Up to 230 kg of wet ceramic media and parts grinds round a steel ring trough at 1,240 shakes a minute, and this part takes the wear. Radii are from the bowl's axis, heights from the trough's arc centre, bearings from −y toward +x. The outer wall's inside is at radius 525.5, up to 247 mm; the column's outside is at 202.5, up to 365 mm, where a ring of 244.5 mm radius is screwed on after the pour. The floor between is a half-round of 152.5 mm radius about the 364 mm circle. At bearing 21° a discharge tube of 161 mm bore slopes down 30° and ends 350 mm from that circle; a 148 mm plug slides in it, with a rubber wiper that is 152 mm across when free. A 21.8 mm water inlet enters at −52.5°, 197 mm up, and a 60 mm drain with a 70 mm strainer lies at the bottom at 155°, the drain's steel rim 145.9 mm below the arc centre. At least 115 litres must stay free below a visible fill mark. Worn parts are replaced in the same steel. Yearly need: 40.

Media would work its way under any seam, so the lining is one piece of polyurethane, 90 Shore A, hot-poured into the blasted and primed steel. It bonds there, and runs on through the discharge tube.

The channel is 254 mm wide with a floor of 127 mm radius, which leaves 25.5 mm of wear at the bottom and 34.5 mm at the sides. At the drain the strainer wears in the lining's place, with only 18.9 mm over the steel rim, which stands 6.6 mm above the steel floor. Up to 127 mm above the arc centre it holds 132 litres. There the outer side steps back to 24.5 mm, and that step is the fill mark.

The core lifts out upward while the column's ring is off, so both sides have 0.5° of draft. In the tube a second core leaves a 150 mm bore, 1 mm a side round the plug. It opens by 0.25° toward the mouth and flares to 155 mm over the last 5 mm, to lead the plug in.

The strainer's pocket has a flat on one side, so that it fits only one way. The top edge stands 3 mm above the steel wall, with its corners broken by 2 mm.

CAD program (FreeCAD, mm):

```python
"""Lining. Polyurethane, 90 Shore A, cast in the bowl and through its spout; z = 0 at the middle of the channel."""

import math
import FreeCAD as App
import Part
from FreeCAD import Vector

GAUGE_10 = 3.42
PLATE_1_4 = 6.35
PLATE_5_16 = 7.94
PLATE_3_8 = 9.53
PLATE_5_8 = 15.88
PLATE_1 = 25.4
FIT_UP = 0.1  # gap a side round the inlet, where it is welded into the wall
WALL_R = 533.4
WALL_T = PLATE_5_16
RIM_Z = 1055
WALL_IN = WALL_R - WALL_T
DECK_Z, DECK_T = 630, PLATE_5_8
DECK_TOP = DECK_Z + DECK_T
COLUMN_R = 202.5
TROUGH_R = (WALL_IN + COLUMN_R) / 2
FLOOR_R, FLOOR_T = 162, PLATE_3_8  # outside of the half torus as spun
TROUGH_Z = DECK_TOP + FLOOR_R
CHANNEL_R = 127
STEP_Z, STEP_H = TROUGH_Z + CHANNEL_R, 8
LINING_RIM_R, LINING_TOP = 502, RIM_Z + 3
LINING_DRAFT, SPOUT_DRAFT = (math.tan(math.radians(angle)) for angle in (0.5, 0.25))  # for the cores of channel and spout
TOP_Z = 1198
RING_T = PLATE_1
RING_Z = TOP_Z - RING_T
INLET_AZ = -52.5
INLET_Z = 1005
INLET_D = 22 - 2 * FIT_UP
DRAIN_AZ = 155
DRAIN_D = 60
DRAIN_Z1 = 662
STRAINER_D = 70
STRAINER_FLAT = 30.5
SPOUT_AZ, SPOUT_SLOPE, SPOUT_D, SPOUT_T = 21, 30, 168, GAUGE_10
SPOUT_BORE = 150  # in the lining, which runs through to the mouth
SPOUT_START, SPOUT_END = 131, 348
SPOUT_COPE = 9  # degrees by which its inner end falls back to each side, to follow the channel's floor
SPOUT_LIP = 1.6  # the tube runs on so far past SPOUT_END, to press into the gasket that closes it
SPOUT_L = SPOUT_END + SPOUT_LIP - SPOUT_START
PLUG_DISC_S = 152
PLUG_DISC_T = PLATE_1_4
STEM_S = PLUG_DISC_S + PLUG_DISC_T
SPOUT_THROAT = SPOUT_BORE + 2 * SPOUT_DRAFT * (SPOUT_END + SPOUT_LIP - STEM_S)
SPOUT_MOUTH, SPOUT_FLARE = SPOUT_BORE + 5, 5  # it leads the wiper in
X, Y, Z = Vector(1, 0, 0), Vector(0, 1, 0), Vector(0, 0, 1)


def polar(az, r, z=0.0):
    return Vector(r * math.sin(math.radians(az)), -r * math.cos(math.radians(az)), z)


def radial(az, r, z):
    """A place on an upright cylinder: z points outward, y upward."""
    return App.Placement(polar(az, r, z), App.Rotation(Z, az) * App.Rotation(X, 90))


SPOUT = radial(SPOUT_AZ, TROUGH_R, TROUGH_Z) * App.Placement(Vector(), App.Rotation(X, SPOUT_SLOPE))
STRAINER = App.Placement(polar(DRAIN_AZ, TROUGH_R, DRAIN_Z1), App.Rotation(Z, DRAIN_AZ))


def polyline(*points):
    """A line through points given as (radius, height)."""
    return Part.makePolygon([Vector(r, 0, z) for r, z in points])


def half_section(*points):
    """Half of a round piece, as (radius, height)."""
    return Part.Face(polyline(*points, points[0]))


def trough_section(sides, *radii, band=15):
    """The sides, closed below by half circles about the middle of the channel, in bands."""
    def point(radius, angle):
        return Vector(TROUGH_R + radius * math.cos(math.radians(angle)), 0, radius * math.sin(math.radians(angle)))

    def half_circle(radius):
        return [Part.Arc(point(radius, angle), point(radius, angle + band / 2), point(radius, angle + band)).toShape()
                for angle in range(180, 360, band)]

    outside, inside = sides
    below, above = [half_circle(radius) for radius in radii]
    return Part.Face(Part.Wire(outside.Edges + below[::-1] + inside.Edges + above))


def strainer_pocket():
    """The strainer's place in the lining; the flat toward -x lets it in one way only."""
    r = STRAINER_D / 2
    y = math.sqrt(r ** 2 - STRAINER_FLAT ** 2)
    start, end = Vector(-STRAINER_FLAT, -y, 0), Vector(-STRAINER_FLAT, y, 0)
    outline = Part.Wire([Part.Arc(start, Vector(r, 0, 0), end).toShape(), Part.LineSegment(end, start).toShape()])
    return Part.Face(outline).extrude(Vector(0, 0, CHANNEL_R / 4))


def make_spout():
    """Rolled, with its seam underneath."""
    base = Vector(0, 0, -SPOUT_L / 2)
    tube = Part.makeCylinder(SPOUT_D / 2, 2 * SPOUT_L, base).cut(Part.makeCylinder(SPOUT_D / 2 - SPOUT_T, 2 * SPOUT_L, base))
    cope = SPOUT_D * math.tan(math.radians(SPOUT_COPE))
    side = half_section((0, 0), (SPOUT_D, cope), (SPOUT_D, SPOUT_L), (-SPOUT_D, SPOUT_L), (-SPOUT_D, cope))
    return tube.common(side.translated(Y * -SPOUT_D).extrude(Y * (2 * SPOUT_D)))


outer, inner, steel = TROUGH_R + CHANNEL_R, TROUGH_R - CHANNEL_R, FLOOR_R - FLOOR_T
step, rim, top, edge = STEP_Z - TROUGH_Z, LINING_TOP - TROUGH_Z, RING_Z - TROUGH_Z, 2
origin = App.Placement(Vector(0, 0, -TROUGH_Z), App.Rotation())
spout, mouth = (origin * SPOUT).toMatrix(), SPOUT_END + SPOUT_LIP

walls = [
    polyline((outer, 0), (outer + LINING_DRAFT * step, step - STEP_H / 2), (LINING_RIM_R - LINING_DRAFT * (rim - step), step + STEP_H / 2), (LINING_RIM_R, rim - edge),
             (LINING_RIM_R + edge, rim), (WALL_IN - edge, rim), (WALL_IN, rim - edge), (WALL_IN, 0), (TROUGH_R + steel, 0)),
    polyline((TROUGH_R - steel, 0), (COLUMN_R, 0), (COLUMN_R, top), (inner - LINING_DRAFT * top, top), (inner, 0)),
]

sleeve = Part.makeCylinder(SPOUT_D / 2, SPOUT_L + 7, Vector(0, 0, mouth - SPOUT_L - 7)).transformed(spout)

spout_core = half_section((0, 0), (SPOUT_BORE / 2, 0), (SPOUT_BORE / 2, STEM_S), (SPOUT_THROAT / 2, mouth - SPOUT_FLARE), (SPOUT_MOUTH / 2, mouth), (0, mouth))
spout_core = spout_core.revolve(Vector(), Z, 360)

inlet = Part.makeCylinder(INLET_D / 2, WALL_R - outer)
drain = Part.makeCylinder(DRAIN_D / 2, CHANNEL_R, Vector(0, 0, -CHANNEL_R / 2)).fuse(strainer_pocket())
ports = spout_core.transformed(spout).multiFuse([
    make_spout().translated(Vector(0, 0, SPOUT_START)).transformed(spout),
    inlet.transformed((origin * radial(INLET_AZ, outer, INLET_Z)).toMatrix()),
    drain.transformed((origin * STRAINER).toMatrix()),
])

lining = trough_section(walls, steel, CHANNEL_R).revolve(Vector(), Z, 360)
lining = lining.fuse(sleeve).cut(ports)

result = lining
Part.show(result)
```
